A floating field robot has foam floats, 45 mm thick, under a 1 mm plastic deck, and rails, boxes and cable holders are screwed down on that deck. Each fixing point needs an anchor for an M5 screw that comes from above and reaches 10 mm below the deck's top face; the deck has a 10 mm hole there, and the fitted pieces must lie flat on it. Take an upward pull of 120 N on a single point, in standing water and mud, with no path for water into the foam; 1,000 anchors are needed a year.

The screw must clamp on metal, because foam and a 1 mm deck would creep. So the sleeve's 9.9 mm spigot fills the deck's hole and ends flush with its top.

An 18 mm flange, 1.5 mm thick, lies under the deck. It offers 176 mm² to the 120 N pull, or 0.7 MPa, and is bonded there. Below it the shank reaches 32 mm under the deck's top, which leaves foam beneath it. Its bonded wall of about 900 mm² sees only 0.13 MPa even if it takes the whole pull.

The sleeve is blind, with a 3 mm floor, so a wet screw hole cannot leak into the core. The M5 thread is 13 mm deep for the 10 mm of screw.

It is a plain round piece, so it is turned from 6061-T6 bar, tapped, and anodised against the water. Chamfers at both ends help it into foam and deck.

CAD program (CadQuery, mm):

```python
"""Hull sleeve."""

import cadquery as cq

DECK_T = 1
SLEEVE_D = 9.9
SLEEVE_FLANGE_D = 18
SLEEVE_FLANGE_T = 1.5
HULL_SLEEVE_L = 32
SLEEVE_THREAD = 13
SLEEVE_FLOOR = 3


def lathe(points):
    """Revolves a profile of (diameter, z) about z."""
    return (
        cq.Workplane("XZ")
        .polyline([(d / 2, z) for d, z in points])
        .close()
        .revolve(360, (0, 0), (0, 1))
    )


SLEEVE_SPIGOT = [(SLEEVE_D - 0.6, 0), (SLEEVE_D, -0.3), (SLEEVE_D, -DECK_T)]


def sleeve_shank(length):
    return [(SLEEVE_D - 1, -length), (SLEEVE_D, 0.5 - length), *((d, -DECK_T - SLEEVE_FLANGE_T) for d in (SLEEVE_D, SLEEVE_FLANGE_D))]


length = HULL_SLEEVE_L

sleeve = lathe([(0, 0), *SLEEVE_SPIGOT, (SLEEVE_FLANGE_D, -DECK_T), *sleeve_shank(length)[::-1], (0, -length)])

result = (
    sleeve
    .faces(">Z").workplane(origin=(0, 0, 0)).hole(5, SLEEVE_THREAD)
    .faces(">Z").workplane(origin=(0, 0, 0)).hole(4.2, length - SLEEVE_FLOOR)
)
```
